One rivet joins the arm of a locking chain clamp to its frame, and the arm must still swing freely after the rivet is set.

From the head's side the stack is: a 3 mm frame cheek with a 7.1 mm hole; a gap of 8.4 mm that holds the 8 mm thick arm, with a 7.2 mm hole; and a second 3 mm cheek with a 6.1 mm hole. The frame is 14.4 mm over its cheeks, and both cheeks are already hardened and plated when the rivet goes in.

In the worst case the arm pulls on the rivet with 10.4 kN, shared by the two cheeks. The joint is never taken apart. It sees rain and dirt. We need 10,000 a year.

Setting a plain rivet would draw the cheeks together and pinch the arm. This one has a shoulder. The 7 mm shank is 11.4 mm long and ends against the inner face of the far cheek, so it takes the setting force and keeps the 8.4 mm gap. Only a 6 mm tail passes through that cheek and is spun over to a head 9.6 mm across. The factory head is 10.5 mm across.

The tail is the weakest section: 5.2 kN on 28.3 mm² is 184 MPa in shear. I use 23MnB4 wire, annealed and drawn, with about 277 MPa at yield in shear, a factor of 1.5. Hardening would add strength, but the tail could then split when it is spun.

The rivet is cold headed, which forms head and shoulder without chips, and zinc plated before setting.

The model, in OpenSCAD:

```openscad
// Pivot rivet.

$fn = 96;

pivot_head_d = 10.5;
rivet_dome = 0.2;
arm_pivot_d = 7;  // the arm's rivet bears toggle and chain together
shoulder = 0.5;
spun_head = 1.6;
side_play = 0.2;
arm_t = 4;
frame_t = 3;
cheek_half = arm_t + side_play + frame_t;

// The radius of a dome that rises by `rise` over a rim of radius `rim_r`.
function dome_radius(rim_r, rise) = (rim_r^2 + rise^2) / (2 * rise);

// The arc of that dome as [radius, height] points, from its crown to its rim.
function dome_arc(rim_r, rise, steps = $fn / 4) =
    let (dome_r = dome_radius(rim_r, rise), sweep = asin(rim_r / dome_r))
    [for (i = [0:steps])
        let (a = sweep * i / steps)
        [dome_r * sin(a), rise - dome_r * (1 - cos(a))]];

// A shoulder rivet as set. The far cheek is clamped between its shoulder and its spun head.
module rivet(d, head_d, grip, cheek) {
    r = d / 2;
    tail = d / 2 - shoulder;
    head_rise = rivet_dome * head_d;
    spun_rise = 2 * rivet_dome * spun_head * tail;
    head = dome_arc(head_d / 2, head_rise);
    spun = dome_arc(spun_head * tail, spun_rise);

    rotate_extrude()
        polygon(concat(
            head,
            [
                [r, 0],
                [r, cheek - grip],
                [tail, cheek - grip],
                [tail, -grip],
            ],
            [for (i = [len(spun) - 1:-1:0]) [spun[i][0], -grip - spun[i][1]]]
        ));
}

rivet(arm_pivot_d, pivot_head_d, 2 * cheek_half, frame_t);
```
